One of two facing fingers on a small robot gripper, carried by two links. Datum: front pin at (0, 0), z = 0 on top of the links, +x toward the opposite finger, y forward.

- Rear pin at (−13.5, −25.5).
- Both links end in eyes of 8 mm radius, from z = 0 to −13, which turn above the finger's own knuckles.
- From 8.4 mm off each pin the links' arms, 7.5 mm wide, reach down to z = −24.5. They swing beside the knuckles, from the finger's inner side when open to straight behind when shut.
- Pins: 6.8 mm, ending at z = −17.5, with two flats 5.4 mm apart across x over the last 3.4 mm. A 2.9 mm screw draws each down from below and must not spin it.
- Shut, the front pin stands 12 mm from the middle plane, and the finger has turned 3° inward.
- Grip centred about 52 mm ahead of the front pin, on pieces up to 50 g.
- Force on the pad: 2 N in use, 6 N at stall.
- Some give is wanted, so that hard pieces seat.
- 50 a year.

The give comes from the shape. A slot splits the finger into a stiff outer beam and a pad strip about 3 mm thick and 22.5 mm high. Over 37 mm the strip bends about 0.3 mm at 2 N and 0.8 mm at 6 N, with some 7 MPa at its root. The slot's end is rounded there.

The pad leans about 4° away from straight ahead. The finger turns 3° as it closes, so the two pads meet almost parallel. Eight ridges give grip.

Round each pin the upper part is cut to radius 8.4, which leaves the link's eye free to turn. The lower knuckle starts at z = −13.3, 0.3 mm under the eye. Its socket ends in two flats 5.6 mm apart, which stop the pin from turning with its screw.

It prints in PLA on its underside. The layers then run along the springy strip, and bending doesn't pull them apart.

The model, in FreeCAD:

```python
"""Left finger."""

import FreeCAD as App
import Part
from FreeCAD import Vector

LEAD_IN, BREAK = 0.5, 0.3  # chamfers of seats and spigots, and of small holes and edges on the bed
PUSH = 0.2  # on the diameter of a pilot that is pushed home by hand
RUN = 0.3  # between faces that slide
ST29_CLEAR = 3.2
CRANK_X = 21.5
REAR_LINK = 45.5
MODULE = 1.5
TEETH = 12
NOSE_X, NOSE_Y, FRONT_LINK = MODULE * TEETH / 2, 25.5, 44.5
EYE_R = 8
EYE_DEPTH = 13
EYE_GAP = 0.4
PIVOT_D = 7
PIN_WEB = 5
PIN_FLATS, PIN_KEY_L = 5.4, 3.4  # two flats on a finger pin's end
FINGER_H, FINGER_TIP, FINGER_TIP_R, SLOT_END_R = 22.5, (2.5, 59.5), 3, 1.5
FINGER_OUTLINE = [(20, -22), (15.5, 5.5), (16, 12), (5.5, 60), (-0.5, 59), (8.5, 15), (2, 14.5), (2.5, 29.5), (-5, 39), (-4.5, 63),
                  (-7.5, 63), (-9, 40.5), (-0.5, 28), (-2.5, 6), (10, -6), (10, -22)]  # from the front pin
RIDGES, RIDGE_R, RIDGE_FIRST, RIDGE_LAST = 8, 0.9, (-9, 41.5), (-7.5, 62)
SHELF_Z = -EYE_DEPTH - RUN
REAR_PIN = (CRANK_X + REAR_LINK - NOSE_X - FRONT_LINK, -NOSE_Y)  # from the front pin
UP, DOWN = Vector(0, 0, 1), Vector(0, 0, -1)


def face(points):
    """A flat face with the given corners."""
    return Part.Face(Part.makePolygon(points + points[:1]))


def prism(outline, height):
    """An upright prism on the finger's underside."""
    return face([Vector(x, y, -FINGER_H) for x, y in outline]).extrude(Vector(0, 0, height))


def bore(d, depth, lead_in=BREAK):
    """A hole down from z = 0, with its lead-in."""
    outline = [(0, 0), (d / 2 + lead_in, 0), (d / 2, -lead_in), (d / 2, -depth), (0, -depth)]
    return face([Vector(r, 0, z) for r, z in outline]).revolve(Vector(0, 0, 0), UP, 360)


def pin_socket(height):
    """The seat of a pivot pin and the hole for its screw, down from the top of a lower knuckle."""
    seat = bore(PIVOT_D, height + SHELF_Z - PIN_WEB, LEAD_IN)
    hole = Part.makeCylinder(ST29_CLEAR / 2, height + SHELF_Z, Vector(0, 0, 0), DOWN)
    return seat.fuse(hole).removeSplitter()


def pin_flats(play, length):
    """What lies beside the two flats of a finger pin, up from its end."""
    inner = (PIN_FLATS + play) / 2
    outline = [(inner, 0), (PIVOT_D / 2 + BREAK, 0), (PIVOT_D / 2 + BREAK, length + BREAK), (inner, length - LEAD_IN)]
    flat = face([Vector(x, -PIVOT_D / 2, z) for x, z in outline]).extrude(Vector(0, PIVOT_D, 0))
    return flat.fuse(flat.mirror(Vector(0, 0, 0), Vector(1, 0, 0)))


def make_right_finger():
    """A stiff outer beam and a springy ridged pad; the origin is on the front pin."""
    pins, slot_end = [(0, 0), REAR_PIN], FINGER_OUTLINE[5:7]
    first, last = Vector(*RIDGE_FIRST, -FINGER_H), Vector(*RIDGE_LAST, -FINGER_H)
    shelf_x = REAR_PIN[0] - EYE_R + LEAD_IN

    finger = prism(FINGER_OUTLINE, FINGER_H)
    corners = [Vector(x, y, -FINGER_H / 2) for x, y in slot_end]
    finger = finger.makeFillet(SLOT_END_R, [e for e in finger.Edges
                                            if any(e.CenterOfMass.distanceToPoint(c) < 0.01 for c in corners)])
    rounds = [Part.makeCylinder(FINGER_TIP_R, FINGER_H, Vector(*FINGER_TIP, -FINGER_H))]
    for k in range(RIDGES):
        rounds.append(Part.makeCylinder(RIDGE_R, FINGER_H, first + (last - first) * (k / (RIDGES - 1))))
    finger = finger.multiFuse(rounds).removeSplitter()
    for x, y in pins:
        finger = finger.cut(Part.makeCylinder(EYE_R + EYE_GAP, FINGER_H, Vector(x, y, 0), DOWN))

    # lower knuckles, and the shelf between them
    height = FINGER_H + SHELF_Z
    lower = [prism([(shelf_x, REAR_PIN[1]), *FINGER_OUTLINE[:2], (slot_end[1][0], FINGER_OUTLINE[2][1]),
                    FINGER_OUTLINE[-3], (shelf_x, 0)], height)]
    for x, y in pins:
        knuckle = Part.makeCylinder(EYE_R, height, Vector(x, y, -FINGER_H))
        knuckle.rotate(Vector(x, y, 0), UP, 90)  # the seam goes inside the shelf
        lower.append(knuckle)
    finger = finger.multiFuse(lower).removeSplitter()

    # flats that keep each pin from turning
    flats = pin_flats(PUSH, PIN_KEY_L - PUSH).translated(Vector(0, 0, PIN_WEB - FINGER_H))
    socket = pin_socket(FINGER_H).translated(Vector(0, 0, SHELF_Z)).cut(flats)
    for x, y in pins:
        finger = finger.cut(socket.translated(Vector(x, y, 0)))
    return finger


result = make_right_finger().mirror(Vector(0, 0, 0), Vector(1, 0, 0))
Part.show(result)
```
